Each end shell of our vehicle is lifted on and off for repairs. It needs a foot that finds its place on the chassis and passes a push on the bumper into it. That foot is your part, 200 a year.

Take the inner face of the shell's end wall and the centre line as datum. The wall is 1.5 mm steel, flat for 300 mm across. The chassis pan lies under the foot and has two upright pins, 10 mm in diameter, 14 mm behind the wall and 105 either side of the centre. They are straight for 3.5 mm, then taper to a tip at 6.5.

The worst push is 300 N, with both motors at peak torque against an obstacle. It can come anywhere along the bumper, which is 406 mm wide and centred. A magnetic sensor stands 48 mm behind the wall, and wants at least 15 mm in front of it free of steel. Shell and pan are both welded work, so expect small errors between the pins.

The push is modest: at the centre, 150 N on each pin over 10 x 3 mm is 5 MPa. At the bumper's end, 203 mm out, the nearer pin takes 300 x (203 + 105) / 210 = 440 N, which is 15 MPa. A flat strip of 3 mm S235 is enough, and it welds straight to the wall along its front edge.

It is 296 mm long, just inside the wall's flat, so it backs the wall over nearly all of that width. Its depth of 28 mm puts the pins in the middle, with 8.75 mm of steel on either side of their holes, and leaves 20 mm free before the magnetic sensor.

One pin takes a 10.5 mm round hole. The other takes a slot 10.5 wide and 13.5 long, running across the vehicle. The round hole locates the shell, and the slot absorbs the error between the pins while still taking its share of the push. At 3 mm thick, the strip sits on the pins' straight part. The rear corners are rounded to 6 mm. It is laser-cut, tumbled, and coated with the shell.

CAD program (build123d, mm):

```python
"""Shell sill. Its front edge is welded to the shell's wall; one pin takes a hole, the other a slot.

The origin is on the underside, midway between the pins and 14 behind the wall's inner face; x points to the wall.
"""

from build123d import *

SILL_L, SILL_W, SILL_T = 296, 28, 3  # it backs the bumper and stands on two pins
PEG_Y = 105
PEG_D = 10
PEG_PLAY = 0.5


def holes(points, d):
    """Round holes in the open sketch."""
    with Locations(*points):
        Circle(d / 2, mode=Mode.SUBTRACT)


with BuildPart() as sill:
    with BuildSketch() as flat:
        Rectangle(SILL_W, SILL_L)
        fillet(flat.vertices().group_by(Axis.X)[0], 6)
        holes([(0, -PEG_Y)], PEG_D + PEG_PLAY)
        with Locations((0, PEG_Y)):
            SlotCenterToCenter(3, PEG_D + PEG_PLAY, rotation=90, mode=Mode.SUBTRACT)
    extrude(amount=SILL_T)

result = sill.part
```
